The carrying handle of a surveying instrument has a metal core shaped like an arch. We need the outer cover that closes it along its sides and top.

Datum: middle of the arch, at the instrument's shoulder. The core is about 160 mm wide at the foot and 118 mm near its top, at 73 mm height. From front to back it is 52 mm at the foot and narrows to about 39 mm at the top. It starts 0.3 mm above the shoulder. Its grip bar has a 2.5 mm floor from 56 to 58.5 mm height; 2.9 mm tapping screws come up through it, 22 mm to each side.

Inside each leg a lock button, 36 mm wide, is pushed outward by 17 N. A finger presses it in by 5 mm, at 7 to 24 mm height. Fingers lift on the core, not on this part. Sun, rain and knocks; 2,000 a year.

The core carries the weight, so the cap needs only toughness, a smooth grip and resistance to sunlight: ASA, injection moulded.

It is an arched channel with 2.5 mm walls that drops over the core from above. Its front and back edges are bands 8 mm wide, and the core fills the opening between them with about 0.4 mm to spare. The outside is 176 mm wide at the foot and 81 mm high, with 6 mm rounds for the palm.

Two posts of 5.8 mm reach down from the top to the grip's floor, and the screws form their thread in them from below, out of sight. The posts are 6.5 mm thick where they meet the 2.5 mm top, and if they were solid there, they would leave sink marks under the palm. So their 2.3 mm holes run on past the screws' ends to 79.2 mm height. That leaves 1.8 mm of the top over each hole, and no place round it is thicker than 2.8 mm.

Each leg has a window 32.5 mm wide and 17 mm high. It is narrower than the lock button, so the button can't come out through it. But the leg is too soft to hold the spring. While the handle is off the instrument, a button without a stop would rest on the wall, and only the two screws at the top hold this part. The leg is a channel 8 mm deep (I about 470 mm⁴, E 2,200 MPa), free over 63 mm and then over 40 mm of the top as far as a post, so it gives 0.23 mm per newton. The spring loses 1.5 N per mm and would come to rest at about 12 N, with the leg bent out by 2.8 mm. So the core's designer is asked for stop ribs in both legs, and the button's designer for a shoulder on each side, 2 mm proud, that meets them 0.2 mm beyond the locked place. This part's wall is 0.4 mm away from the locked button, and then carries nothing. Neither the ribs nor the shoulders are drawn yet, and they must be before any mould is made. These windows face sideways, and the mould needs a slide for each.

CAD program (CadQuery, mm):

```python
"""Handle cap."""

import math
import cadquery as cq


def tan(angle):
    return math.tan(math.radians(angle))


SHELL = 2.5  # wall
DRAFT = 1
PILOT = {2.2: 1.75, 2.9: 2.3}  # holes in plastic for screws that form their own thread
UPRIGHT = 43
FACE = 100
HANDLE_H, HANDLE_FOOT, HANDLE_TOP = 81, (26.5, 88), (19, 64)  # half depth and half width, at the foot and at the top
HANDLE_BOW, HANDLE_CORNER, HANDLE_ROUND, HANDLE_BAND = 3.5, 14, 6, 8
GRIP_TOP = 56
HANDLE_GAP = 0.3
BUTTON = (16.5, 6.5, 24)  # half width, from and to in z
LOCK_Y = (72, 83.7)
CAP_SCREWS = [(0, 22), (0, -22)]


def handle_prism(inset=0):
    """The handle's front outline, extruded along x."""
    foot, top = HANDLE_FOOT[1], HANDLE_TOP[1]
    middle = (foot + top) / 2 + HANDLE_BOW
    wire = (
        cq.Workplane("YZ")
        .moveTo(foot, 0)
        .threePointArc((middle, HANDLE_H / 2), (top, HANDLE_H))
        .lineTo(-top, HANDLE_H)
        .threePointArc((-middle, HANDLE_H / 2), (-foot, 0))
        .lineTo(-foot, -30)
        .lineTo(foot, -30)
        .close()
        .val()
    )
    wire = wire.fillet2D(HANDLE_CORNER, cq.Workplane(obj=wire).vertices(">Z").vals())
    if inset:
        wire = wire.offset2D(-inset, "intersection")[0]
    above_gap = (
        cq.Workplane("XY")
        .workplane(offset=HANDLE_GAP)
        .box(4 * UPRIGHT, 4 * HANDLE_FOOT[1], 2 * HANDLE_H, centered=(True, True, False))
    )
    return cq.Workplane("YZ").add(wire).toPending().extrude(UPRIGHT, both=True).intersect(above_gap)


def handle_wedge(inset):
    """The handle seen from the side."""
    foot = HANDLE_FOOT[0] - inset
    top = 2 * HANDLE_TOP[0] - HANDLE_FOOT[0] - inset
    return (
        cq.Workplane("XZ")
        .polyline([(-foot, 0), (foot, 0), (top, 2 * HANDLE_H), (-top, 2 * HANDLE_H)])
        .close()
        .extrude(FACE, both=True)
    )


def handle_form(inset=0):
    return (
        handle_prism(inset)
        .intersect(handle_wedge(inset))
        .edges()
        .filter(lambda e: abs(e.Center().x) > 10 and e.Center().z > 1)
        .fillet(HANDLE_ROUND - inset)
    )


cap = handle_form().cut(handle_form(SHELL)).cut(handle_prism(HANDLE_BAND))

# screw bosses, 5.8 across at the tip
root, tip = HANDLE_H - 1, GRIP_TOP + SHELL + 0.1
post = (
    cq.Workplane("XZ")
    .polyline([(0, root), (5.8 / 2 + (root - tip) * tan(DRAFT), root), (5.8 / 2, tip), (0, tip)])
    .close()
    .revolve(360, (0, 0, 0), (0, 1, 0))
)
for x, y in CAP_SCREWS:
    cap = cap.union(post.translate((x, y, 0)))

pins = (
    cq.Workplane("XY")
    .workplane(offset=GRIP_TOP)
    .pushPoints(CAP_SCREWS)
    .circle(PILOT[2.9] / 2)
    .extrude(HANDLE_H - 1.8 - GRIP_TOP)  # on into the top, against sink marks under the palm
)
cap = cap.cut(pins)

# button windows, narrowing inward
button_window = (
    cq.Sketch()
    .rect(2 * BUTTON[0], BUTTON[2] - BUTTON[1])
    .vertices()
    .fillet(2.5)
    .reset()
)
window = (
    cq.Workplane(cq.Plane(origin=(0, -FACE, (BUTTON[1] + BUTTON[2]) / 2), xDir=(-1, 0, 0), normal=(0, 1, 0)))
    .placeSketch(button_window)
    .extrude(FACE - LOCK_Y[0], taper=DRAFT)
)
cap = cap.cut(window).cut(window.mirror("XZ"))

result = cap
```
